Outward half of a toy robot's right forearm, which carries three toothed wheels for a child to spin. Datum: the shoulder ball's centre, x outward, y to the robot's front, z up the arm (mm).

- Wheels: 23.2 across; axes tilted 9.3° upward from x, through x, y, z: 13.4, 0, −39.7; 16, ±12, −55.4. Each has a hub 5.4 across and 4.95 long, closed by a screw and a 7 mm washer.
- 90 N may pull on a wheel. None may come off.
- Inner half: meets this one at x 0, and a lip on the inner side of its wall reaches on to x 1.4. Its 2.6 screws come through seats at x −2.3, at y, z: −9, −40; 11.5, −71.5; 0, −28.5.
- Between the halves: a link plate 4.4 thick down to z −50.5, and the claw's stem, with a neck 10 across at z −70.5. A greased rubber ring 1.5 thick lies round the neck and gives the claw its drag.
- Ends: the upper one swings round the shoulder ball, 41 across; in the lower one turns the claw, a ball 35.2 across round z −91.5.
- Straight-opening moulds are wanted.
- 100,000 a year.

The wheels settle the outer face: it is nearly flat and tilted 9.3°, so all three run square to it. A 2 mm wall is a short bearing, so bosses bring it to 4.45 round holes of 5.8. The washer overlaps the hole by 0.6 all round, and 90 N presses there with about 7 MPa, which ABS bears.

The tilt could have cost side actions. The bosses taper by 11° inside, more than the tilt, so they draw straight. Over its length a hole shifts only 0.7 sideways, so pins from both mould halves can meet in it.

Three posts, 5.4 across with 2.1 pilots, run from the outer wall across the seam and take the inner half's screws. No screw head shows on this side.

Ribs at z −22.5, −28.5 and −48 bed the link. One at −70.5, 1.8 thick, holds the claw's neck.

The part in build123d (millimetres):

```python
"""Right forearm outer. It is drawn as the left one, whose y runs to the robot's rear, and mirrored at the end, which brings y to the front."""

import math
from functools import cache
from build123d import *

UP = (Align.CENTER, Align.CENTER, Align.MIN)
DOWN = (Align.CENTER, Align.CENTER, Align.MAX)
WALL = 2
RIB = 1.4
DRAFT = 0.6
PLAY = 0.25  # a side, between pieces that move
LIMB_LIP = 1.4
LIP_PLAY = 0.1
PILOT, CLEAR, BOSS, WELL = 2.1, 2.9, 5.4, 5.6
BALL_R = 20.5
LINK_T = 4.4
LINK_W = 17
LINK_EYE, LINK_EYE_W, LINK_TAIL, LINK_TAIL_W = 28.5, 20.6, 50.5, 8.8  # in the forearm
FOREARM = [(-80.5, -15.2, 15.2, 15.2, 2), (-77.5, -16.4, 17.6, 18, 2.4), (-71, -16, 18.5, 20.8, 3.5), (-59, -13.5, 16.6, 21.6, 5), (-40, -9.5, 13.4, 17.2, 5), (-14, -4.6, 9.2, 10.5, 3.6)]  # z, inner x, outer x, half depth, fullness
FOREARM_RIBS, WRIST_RIB, WRIST_RIB_T = (-22.5, -LINK_EYE, -48), -70.5, 1.8
FOREARM_SCREWS = [(9, -40), (-11.5, -71.5), (0, -LINK_EYE)]  # y, z; on both arms the upper well lies behind and the lower one in front, so the halves are handed
FOREARM_MEET = -LINK_T / 2 - LIP_PLAY  # the bosses reach into the inner half, so halves of unlike hands don't close
GEAR_FACE = Pos(10, 0, -19) * Rot(0, -9.3, 0)
GEAR_TOP, GEAR_SPREAD, GEAR_DISTANCE = 21, 37, 19.9  # down the face to the top gear; angle and distance to the other two
GEAR_HUB = 5.4
GEAR_BOSS = 8.6
GEAR_LIFT = 0.5
GEAR_BEARING = 4.2
CLAW_Z = -91.5
CLAW_R = 17.6
STEM_D = 10
ORING, ORING_SQUEEZE, WRIST_LEAD = 1.5, 0.25, (0.6, 2)  # the greased ring lies in the stem's groove; the rib's flared seat closes round it


def loop(points):
    return Wire([Edge.make_spline(points, periodic=True, parameters=list(range(len(points) + 1)))])


def row_at(rows, z):
    """The sizes at height z, on a smooth curve through the rows."""
    k = max([0] + [i for i in range(len(rows) - 1) if rows[i][0] <= z])
    a, b, before, after = rows[k], rows[k + 1], rows[max(k - 1, 0)], rows[min(k + 2, len(rows) - 1)]
    h = b[0] - a[0]
    t = (z - a[0]) / h
    return [
        (1 + 2 * t) * (1 - t) ** 2 * a[i] + t * t * (3 - 2 * t) * b[i]
        + h * t * (1 - t) * ((1 - t) * (b[i] - before[i]) / (b[0] - before[0]) - t * (after[i] - a[i]) / (after[0] - a[0]))
        for i in range(1, 5)
    ]


def sleeve(rows, inset=0, seam=None):
    """A limb lofted along z. With a seam at that x, only the outer side takes the rows' fullness. An inset limb runs a little past both ends."""
    low, high, sections = rows[0][0] - abs(inset) / 4, rows[-1][0] + abs(inset) / 4, []
    for k in range(15):
        z = low + (high - low) * (k / 14 + (1 - math.cos(k * math.pi / 14)) / 2) / 2
        here, below, above = row_at(rows, z), row_at(rows, max(z - 2, low)), row_at(rows, min(z + 2, high))
        run = min(z + 2, high) - max(z - 2, low)
        x0, x1, depth = (here[i] + way * inset * math.hypot(1, (above[i] - below[i]) / run) for i, way in enumerate((1, -1, -1)))
        mid, points = (x0 + x1) / 2 if seam is None else seam, []
        for j in range(30):
            c, s = math.cos(math.radians(12 * j + 138)), math.sin(math.radians(12 * j + 138))
            full = here[3] if c > 0 or seam is None else min(here[3], 2.2)
            near, far = 0, 2
            for _ in range(40):
                r = (near + far) / 2
                near, far = (r, far) if abs(r * c) ** min(full, 2.4) + abs(r * s) ** full < 1 else (near, r)
            points.append(Vector(mid + (x1 - mid if c > 0 else mid - x0) * r * c, depth * r * s, z))
        sections.append(loop(points))
    return Solid.make_loft(sections)


def pin(x, z, d, y0, y1, draft=0):
    """A round plug along y, d across at y0, widening by the draft."""
    base = Plane((x, y0, z), x_dir=(1, 0, 0), z_dir=(0, y1 - y0, 0))
    if draft:
        return Solid.make_cone(d / 2, d / 2 + abs(y1 - y0) * math.tan(math.radians(draft)), abs(y1 - y0), base)
    return Solid.make_cylinder(d / 2, abs(y1 - y0), base)


def pilot(x, z, mouth, floor):
    """A pilot hole with its lead-in."""
    way = math.copysign(1, floor - mouth)
    return [pin(x, z, PILOT + 0.06, mouth - way, floor, -DRAFT), pin(x, z, PILOT - 0.2, mouth + way * 0.6, mouth - way * 0.1, 35)]


def upright_pilot(depth):
    """The same, from the origin along z."""
    return [hole.rotate(Axis.X, 90) for hole in pilot(0, 0, 0, depth)]


def link_outline(grow=0):
    """The tongue's shank: wide where it leaves the ball and round its eye, with a tail that bears on the forearm's third rib."""
    half = [(0, LINK_W), (LINK_EYE - 6, LINK_W), (LINK_EYE - 2, LINK_EYE_W), (LINK_EYE + 3, LINK_EYE_W), (LINK_EYE + 8, LINK_TAIL_W), (LINK_TAIL + grow, LINK_TAIL_W)]
    with BuildSketch() as outline:
        Polygon(*[(x, -w / 2 - grow) for x, w in half], *[(x, w / 2 + grow) for x, w in half[::-1]], align=None)
        fillet(outline.vertices().filter_by(lambda v: v.X > 0), 2)
    return outline.sketch


@cache
def forearm(inset=0):
    return sleeve(FOREARM, inset, 0)


def slab(plane, start, end):
    """All that lies between two distances from the plane."""
    return Solid.make_box(300, 300, end - start, plane.offset(start).shift_origin(plane.offset(start).from_local_coords((-150, -150, 0))))


def half_shell(skin, plane, lip):
    """What lies above the plane, still solid, with a lip that reaches below it or a rebate for one. skin(inset) gives the limb."""
    with BuildPart() as half:
        add(skin(0))
        if lip:
            add(slab(plane, -60, 0).cut(skin(WALL / 2 + LIP_PLAY / 2) & slab(plane, -LIMB_LIP, 1)), mode=Mode.SUBTRACT)
        else:
            add(slab(plane, -60, 0), mode=Mode.SUBTRACT)
            add(skin(WALL / 2 - LIP_PLAY / 2) & slab(plane, -1, LIMB_LIP + LIP_PLAY), mode=Mode.SUBTRACT)
    return half.part


def gear_frames():
    """Top, front and rear gear of the left forearm, on the face, z outward."""
    across, down = (GEAR_DISTANCE * f(math.radians(GEAR_SPREAD)) for f in (math.sin, math.cos))
    return [GEAR_FACE * Pos(0, y, -v) * Rot(0, 90, 0) for y, v in ((0, GEAR_TOP), (-across, GEAR_TOP + down), (across, GEAR_TOP + down))]


def forearm_ends(grow=0):
    """The two balls that the forearm ends on."""
    return [Solid.make_sphere(r + 0.3 + grow).moved(Pos(0, 0, z) * Rot(0, 0, 138)) for r, z in ((BALL_R, 0), (CLAW_R, CLAW_Z))]


def forearm_half(way):
    """The left forearm's outer (1) or inner (-1) half, with the ribs that hold tongue and claw."""
    seam = Plane((0, 0, 0), x_dir=(0, way, 0), z_dir=(way, 0, 0))
    with BuildPart() as fittings:
        with BuildSketch(seam):
            with Locations(*[(0, z) for z in FOREARM_RIBS]):
                Rectangle(60, RIB)
            with Locations((0, WRIST_RIB)):
                Rectangle(60, WRIST_RIB_T)
        extrude(amount=25, taper=-DRAFT)
        with BuildSketch(Plane.XY.offset(WRIST_RIB)):  # seat of the wrist's ring, flared toward the seam
            seat, (flare, deep) = STEM_D / 2 + ORING - ORING_SQUEEZE, WRIST_LEAD
            end = math.sqrt(seat**2 - deep**2) - 0.1
            Circle(seat)
            Polygon((0, -seat - flare), (deep, -end), (deep, end), (0, seat + flare), (-deep, end), (-deep, -end), align=None)
        extrude(amount=3, both=True, mode=Mode.SUBTRACT)
        if way < 0:
            with BuildSketch(seam.offset(-FOREARM_MEET)):
                with Locations(*[(-y, z) for y, z in FOREARM_SCREWS]):
                    Circle(WELL / 2 + RIB)
            extrude(amount=25, taper=-DRAFT)
            with Locations(*[Pos(FOREARM_MEET, y, z) * Rot(0, 90, 0) for y, z in FOREARM_SCREWS]):  # the bosses come in here
                Cone(BOSS / 2 + 0.15, BOSS / 2 + 0.4, 3, align=UP, mode=Mode.SUBTRACT)
        add(forearm(WALL / 2 + 0.3), mode=Mode.INTERSECT)
        if way > 0:
            add(slab(seam, -1, LIMB_LIP + LIP_PLAY).cut(forearm(WALL + 0.2)), mode=Mode.SUBTRACT)  # room for the lip
    with BuildPart() as half:
        add(half_shell(forearm, seam, way < 0))
        add(forearm(WALL), mode=Mode.SUBTRACT)
        add(fittings.part)
        add(forearm_ends(), mode=Mode.SUBTRACT)
        with BuildSketch(Plane(Rot(0, 90, 0))):  # the tongue's bed
            add(link_outline(LIP_PLAY))
        extrude(amount=LINK_T / 2 + LIP_PLAY, both=True, mode=Mode.SUBTRACT)
        if way > 0:
            with Locations(*[Pos(FOREARM_MEET, y, z) * Rot(0, 90, 0) for y, z in FOREARM_SCREWS]):
                posts = Cone(BOSS / 2, BOSS / 2 + 0.25, 24, align=UP, mode=Mode.PRIVATE)
            add([post & forearm(WALL / 2) for post in posts.solids()])
            with Locations(*[frame * Pos(0, 0, -1.2) for frame in gear_frames()]):  # bearings of the gears
                Cone(GEAR_BOSS / 2 + 0.6, GEAR_BOSS / 2 - 0.2, 1.2 + GEAR_LIFT - PLAY, align=UP)
                Cone(GEAR_BOSS / 2, GEAR_BOSS / 2 + 0.6, GEAR_BEARING - 1.2, align=DOWN)
                Cylinder(GEAR_HUB / 2 + 0.2, 2 * GEAR_BEARING, mode=Mode.SUBTRACT)
            for y, z in FOREARM_SCREWS:
                floor = max(p.X for p, _ in forearm(WALL).find_intersection_points(Axis((0, y, z), (1, 0, 0))))
                with Locations(Pos(FOREARM_MEET, y, z) * Rot(0, 90, 0)):
                    add(upright_pilot(floor - FOREARM_MEET), mode=Mode.SUBTRACT)
        else:
            with Locations(*[Pos(FOREARM_MEET - WALL, y, z) * Rot(0, -90, 0) for y, z in FOREARM_SCREWS]):
                Cone(WELL / 2, WELL / 2 + 0.25, 20, align=UP, mode=Mode.SUBTRACT)
                Cylinder(CLEAR / 2, 2 * WALL + 1, mode=Mode.SUBTRACT)
    return half.part


@cache
def make_left_forearm_outer():
    return forearm_half(1)


part = make_left_forearm_outer()
plane = Plane.XZ

with BuildPart() as other:
    add(part)
    mirror(about=plane, mode=Mode.REPLACE)

result = other.part
```
